A small hydraulic swivel turns an exoskeleton's leg about its length, by 22 degrees each way at the shank, and by 6 degrees inward and 38 outward at the hip. This is its fixed housing. From the top face down, on the axis: a taper roller bearing, 25 x 42 x 12, flush with the top; a 28 mm hub with a glide ring for a 32.9 by 2.2 mm groove; a 16 mm thick vane, 39.9 mm over its tip circle, from 24 to 44 mm; then a cover with a 49 mm spigot, 3 mm high with a 0.5 mm chamfer round its end, that starts at 44 mm. A TPU seal, 3.5 mm thick, 6.6 mm high and 20.6 mm long, lies in the chamber's abutment and bears on the hub. The link above has four M5 threads on a 40 mm square and holes for two 3 mm pins, one of them a diamond pin, which are pressed into this body 23.5 mm to each side and 11 mm off the middle, toward the circuit board. The cover's bearing passes up to 10 kN sideways into this body. It also carries an ISO 10372 size 01 servo valve with M6 hose ports and, opposite, a 32 by 40 mm circuit board. Oil pressure is 207 bar; eight a year.

I mill it from 7075: seats and ring groove from above, register and chamber from below, then the valve boss. A 54 mm square with 7 mm corners leaves room for the four through screws beside the 40 mm chamber, and flat sides for board and valve. The chamber's wall is 7 mm at the flats, apart from the board's screw holes.

The abutment points at the valve. Two 3 mm drillings, splayed by 11 degrees, reach the chamber on either side of it, so no cross drilling has to be plugged. The valve boss is 36 mm wide and stands 44 mm from the axis.

A rim 3 mm high surrounds the cover's spigot and takes the side load: the spigot's chamfer leaves 2.5 mm to bear, and 10 kN over 49 · 2.5 mm is 82 MPa. Its step is held to 0.013 mm, so that rim and sealing face bear together. The glide ring's groove is in the body, so the ring passes no edge.

CAD program (FreeCAD, mm):

```python
"""Swivel body."""

import math
import FreeCAD as App
import Part
from FreeCAD import Vector

HUB_D = 28
RUN_GAP, SLOT_W = 0.05, 4.3
BEARING = (25, 42, 12)
SEAT_PRESS, RELIEF = 0.02, 0.8  # press of the cups, and room under their cages
GLIDE_DEEP = 2.45
GROOVE_W = 2.2
LEAD_IN = 0.5
PORT_R, PORT_D, VALVE_PITCH = 6.1, 3, (23.8, 26.2)  # the screws' pitch along A-B and along P-T
VALVE_W = 36
VALVE_PIN = 2
VALVE_PIN_AT = (-7.1, 7.1)
SIDE_PORT = 5.3
PORT_DOWN = 7
SWIVEL_W = 54
SWIVEL_R = 7
SWIVEL_L = 44
SWIVEL_PITCH = 40
SMALL_CHAMBER = 40
SMALL_VANE_W = 20
SMALL_ABUTMENT = (18, 16)
SWIVEL_PAD, SWIVEL_VALVE = 44, 26
SWIVEL_DOWEL = (23.5, 11)
REGISTER_D = 49
REGISTER_H = 3
NODE_HOLES = [(6, 16), (-6, -16)]
PITCH = {2.5: 0.45, 3: 0.5, 4: 0.7, 5: 0.8, 6: 1, 8: 1.25, 10: 1.5}
CLEAR = {2.5: 2.9, 3: 3.4, 4: 4.5, 5: 5.5, 6: 6.6, 8: 9}
POINT = math.tan(math.radians(20)) / 2  # a 140 degree drill's point, per mm of diameter
X, Z = Vector(1, 0, 0), Vector(0, 0, 1)
BOTH = (1, -1)


def pos(x, y, z=0):
    return App.Placement(Vector(x, y, z), App.Rotation())


def line(a, b):
    return Part.LineSegment(Vector(*a), Vector(*b)).toShape()


def arc(centre, r, start, end):
    """An arc in XY, between two angles in degrees."""
    angles = [math.radians(a) for a in (start, (start + end) / 2, end)]
    return Part.Arc(*[Vector(centre[0] + r * math.cos(a), centre[1] + r * math.sin(a), 0) for a in angles]).toShape()


def half_section(steps):
    """A turned piece's section from (diameter, z) corners."""
    points = [Vector(d / 2, 0, z) for d, z in steps]
    return Part.Face(Part.makePolygon(points + points[:1]))


def grid(pitch, z=0):
    return [pos(i * pitch[0] / 2, j * pitch[1] / 2, z) for i in BOTH for j in BOTH]


def hole(body, places, d, depth, thread=None, ream=None):
    """Drilled holes. thread: (diameter, depth); ream: (diameter, depth)."""
    tool = Part.makeCylinder(d / 2, depth + 0.5, Vector(0, 0, -depth))
    tool = tool.fuse(Part.makeCone(0, d / 2, d * POINT, Vector(0, 0, -depth - d * POINT)))
    for wide, deep in filter(None, (thread, ream)):
        tool = tool.fuse(Part.makeCylinder(wide / 2, deep + 0.5, Vector(0, 0, -deep)))
    tool = tool.removeSplitter()
    return body.cut([tool.transformed(p.toMatrix()) for p in places])


def tapped(body, places, d, depth):
    pitch = PITCH[d]
    return hole(body, places, d - pitch, depth + 2.5 * pitch, thread=(d, depth))


def reamed(body, places, d, depth):
    return hole(body, places, d - 0.2, depth + 1, ream=(d, depth))


def port_places(pad):
    """A valve pad's pressure and return ports, on the two flanks of its boss."""
    return [
        pad * App.Placement(
            Vector(k * VALVE_W / 2, k * SIDE_PORT, -PORT_DOWN),
            App.Rotation(Vector(0, 0, k), Vector(0, -1, 0), Vector(k, 0, 0)),
        )
        for k in BOTH
    ]


def valve_pad(body, pad):
    """ISO 10372 size 01: four M4, the locating pin's hole, P at +y and T at -y, each with a drilling to an M6 port. A and B, on x, belong to the piece."""
    body = tapped(body, [pad * p for p in grid(VALVE_PITCH)], 4, 9)
    body = hole(body, [pad * pos(*VALVE_PIN_AT)], VALVE_PIN + 0.5, VALVE_PIN + 0.5)
    body = hole(body, [pad * pos(0, k * PORT_R) for k in BOTH], PORT_D, PORT_DOWN)
    body = tapped(body, port_places(pad), 6, 7)
    return hole(body, port_places(pad), PORT_D + 0.5, VALVE_W / 2)


def seal_groove(reach):
    w, end = SLOT_W / 2, reach - SLOT_W / 2
    edges = [
        line((0, -w, 0), (end, -w, 0)),
        arc((end, 0), w, -90, 90),
        line((end, w, 0), (0, w, 0)),
        line((0, w, 0), (0, -w, 0)),
    ]
    return Part.Face(Part.Wire(edges)).extrude(Vector(0, 0, SMALL_VANE_W))


def abutment(root, widths):
    """Its back is pointed, to stand clear of the chamber's wall."""
    foot = HUB_D / 2 - 3
    points = [
        Vector(foot, -widths[1] / 2, 0),
        Vector(root, -widths[0] / 2, 0),
        Vector(root + 2, 0, 0),
        Vector(root, widths[0] / 2, 0),
        Vector(foot, widths[1] / 2, 0),
    ]
    return Part.Face(Part.makePolygon(points + points[:1])).extrude(Vector(0, 0, SMALL_VANE_W))


def swivel_chamber():
    """With the abutment toward +x, and the seal's slot in it."""
    chamber = Part.makeCylinder(SMALL_CHAMBER / 2, SMALL_VANE_W)
    chamber = chamber.cut(abutment(SMALL_CHAMBER / 2, SMALL_ABUTMENT))
    chamber = chamber.makeFillet(2.6, [e for e in chamber.Edges if e.BoundBox.XMin > HUB_D / 2])
    return chamber.fuse(seal_groove(SMALL_CHAMBER / 2 + 0.2)).removeSplitter()


HUB_BORE = HUB_D + 2 * RUN_GAP


def cup_seat(face):
    """Corners from the hub's bore to a face: the relief under the cone, and the cup's seat with its lead-in."""
    bore, seat = BEARING[1] - SEAT_PRESS, face - BEARING[2]
    return [(HUB_BORE, seat - RELIEF), (37, seat - RELIEF), (37, seat), (bore, seat), (bore, face - LEAD_IN), (bore + 2 * LEAD_IN, face)]


def plate(z, height):
    """A slice of the square body, with its round corners."""
    box = Part.makeBox(SWIVEL_W, SWIVEL_W, height, Vector(-SWIVEL_W / 2, -SWIVEL_W / 2, z))
    return box.makeFillet(SWIVEL_R, [e for e in box.Edges if e.BoundBox.ZLength > height / 2])


def boss_slice():
    """The body with the valve's boss, blended into the round corners."""
    blend = 5.2
    side, flank = SWIVEL_W / 2, VALVE_W / 2
    c = side - SWIVEL_R
    qx = flank + blend
    qy = -c - math.sqrt((SWIVEL_R + blend) ** 2 - (qx - c) ** 2)
    a = math.degrees(math.atan2(qy + c, qx - c))  # where the blend meets the round corner
    edges = [
        line((-flank, -SWIVEL_PAD, 0), (flank, -SWIVEL_PAD, 0)),
        line((flank, -SWIVEL_PAD, 0), (flank, qy, 0)),
        arc((qx, qy), blend, 180, 180 + a),
        arc((c, -c), SWIVEL_R, a, 0),
        line((side, -c, 0), (side, c, 0)),
        arc((c, c), SWIVEL_R, 0, 90),
        line((c, side, 0), (-c, side, 0)),
        arc((-c, c), SWIVEL_R, 90, 180),
        line((-side, c, 0), (-side, -c, 0)),
        arc((-c, -c), SWIVEL_R, 180, 180 - a),
        arc((-qx, qy), blend, -a, 0),
        line((-flank, qy, 0), (-flank, -SWIVEL_PAD, 0)),
    ]
    boss = Part.Face(Part.Wire(edges)).extrude(Vector(0, 0, VALVE_W))
    return boss.translated(Vector(0, 0, -SWIVEL_L))


SWIVEL_VALVE_AT = App.Placement(Vector(0, -SWIVEL_PAD, -SWIVEL_VALVE), App.Rotation(X, 90))
SWIVEL_NODE = App.Placement(Vector(0, SWIVEL_W / 2, -SWIVEL_L / 2), App.Rotation(Z, 180) * App.Rotation(X, 90))
SWIVEL_DOWELS = [pos(k * SWIVEL_DOWEL[0], SWIVEL_DOWEL[1]) for k in BOTH]
SWIVEL_ROOF = SMALL_VANE_W - SWIVEL_L
SWIVEL_GROOVE, SWIVEL_GROOVE_D = SWIVEL_ROOF + 3, HUB_D + 2 * GLIDE_DEEP  # to ISO 7425-2, in the body, so that the ring passes no edge

body = boss_slice().multiFuse([
    plate(VALVE_W - SWIVEL_L, SWIVEL_L - VALVE_W),
    plate(-SWIVEL_L - REGISTER_H, REGISTER_H),
]).removeSplitter()
body = body.cut(Part.makeCylinder(REGISTER_D / 2, REGISTER_H, Vector(0, 0, -SWIVEL_L - REGISTER_H)))

bore = half_section([(0, -SWIVEL_L), (HUB_BORE, -SWIVEL_L), *cup_seat(0), (0, 0)])
body = body.cut(bore.revolve(Vector(0, 0, 0), Z, 360))
chamber_at = App.Placement(Vector(0, 0, -SWIVEL_L), App.Rotation(Z, -90))
body = body.cut(swivel_chamber().transformed(chamber_at.toMatrix()))
body = body.cut(Part.makeCylinder(SWIVEL_GROOVE_D / 2, GROOVE_W, Vector(0, 0, SWIVEL_GROOVE - GROOVE_W / 2)))

body = hole(body, grid((SWIVEL_PITCH, SWIVEL_PITCH)), CLEAR[5], SWIVEL_L + REGISTER_H + 0.5)
body = reamed(body, SWIVEL_DOWELS, 3, 5.5)
body = hole(
    body,
    [SWIVEL_VALVE_AT * App.Placement(Vector(k * PORT_R, 0, 0), App.Rotation(Vector(0, 1, 0), -k * 11)) for k in BOTH],
    PORT_D,
    31,
)
body = valve_pad(body, SWIVEL_VALVE_AT)
body = tapped(body, [SWIVEL_NODE * pos(*p) for p in NODE_HOLES], 2.5, 4.2)

result = body.removeSplitter()
Part.show(result)
```
